- Rear half of a floating joint between a 3 mm cylinder rod and the table that it drives.
- Datum: the rear face of the table's front plate, on the rod axis.
- The rod is threaded M3 through the whole joint. A 7 mm round nut comes on from the front and must lock hard against this part, not against the plate.
- The plate's web is 2.7 mm thick, with a 5.2 mm hole. It needs 0.2 mm of freedom to each side and 0.15 mm along the axis.
- Retracted, the housing's front face stands 2.5 mm behind the datum. On a hard stop it comes 0.55 mm nearer. It has an 8 mm recess around the rod, 3 mm deep.
- Thrust 28 N.
- Fitters hold it with a spanner while they lock the nut.
- 2,000 a year; dry hall.

The nut needs something solid to lock against, so a spigot passes through the plate. It is 4.8 mm in diameter in the 5.2 mm hole, and 2.85 mm long through the 2.7 mm web. Those differences are the float: 0.2 mm to each side, 0.15 mm along. The guide can then move the table slightly off the rod's axis without bending the rod.

Behind the plate sits a hexagon, 7 mm across flats and 2.3 mm thick. It clears the housing by 0.2 mm when retracted. A hard stop takes up more than that, so the corners are turned down to 7.7 mm and the collar dips into the 8 mm recess.

Hexagon bar of stainless 303 brings the flats ready-made. Spigot, bearing face and thread are cut in one chucking, so the face that pushes the table is square to the thread. The M3 runs through all 5.15 mm.

The part in CadQuery (millimetres):

```python
"""Hexagon collar. For a 7 mm spanner. Origin on the face that bears on the table."""

import math
import cadquery as cq

ROD_D = 3
LEAD = 0.3  # lead-in of seats and spigots
MOUTH = 0.25
PLATE_T = 6
NUT_BORE_DEPTH = 3.3
COLLAR_AF, COLLAR_T, SPIGOT_D, END_FLOAT = 7, 2.3, 4.8, 0.15
COLLAR_D = 7.7  # over its turned corners, which enter the housing's recess on a hard stop
SPIGOT_L = PLATE_T - NUT_BORE_DEPTH + END_FLOAT  # the nut locks against the spigot, and the plate floats between nut and hexagon


def sunk_hole(work, d, depth, mouth=MOUTH):
    """A flat-bottomed hole with a countersunk mouth; a thread, at its major diameter."""
    return work.cskHole(d, d + 2 * mouth, 90, depth)


def half_section(outline):
    """The section of a turned piece, from (diameter, z) points."""
    return cq.Workplane("XZ").polyline([(d / 2, z) for d, z in outline]).close()


bevel = (COLLAR_D - COLLAR_AF) / 2 * math.tan(math.radians(30))
turned = half_section(
    [(0, 0), (COLLAR_D, 0), (COLLAR_D, COLLAR_T - bevel), (COLLAR_AF, COLLAR_T), (0, COLLAR_T)]
).revolve(360, (0, 0, 0), (0, 1, 0))
spigot = cq.Workplane("XY").circle(SPIGOT_D / 2).extrude(-SPIGOT_L).edges("<Z").chamfer(LEAD)

collar = (
    cq.Workplane("XY")
    .polygon(6, COLLAR_AF / math.cos(math.radians(30)))
    .extrude(COLLAR_T)
    .intersect(turned)
    .union(spigot)
)
collar = sunk_hole(collar.faces(">Z").workplane(origin=(0, 0, COLLAR_T)), ROD_D, COLLAR_T + SPIGOT_L)

result = collar
```
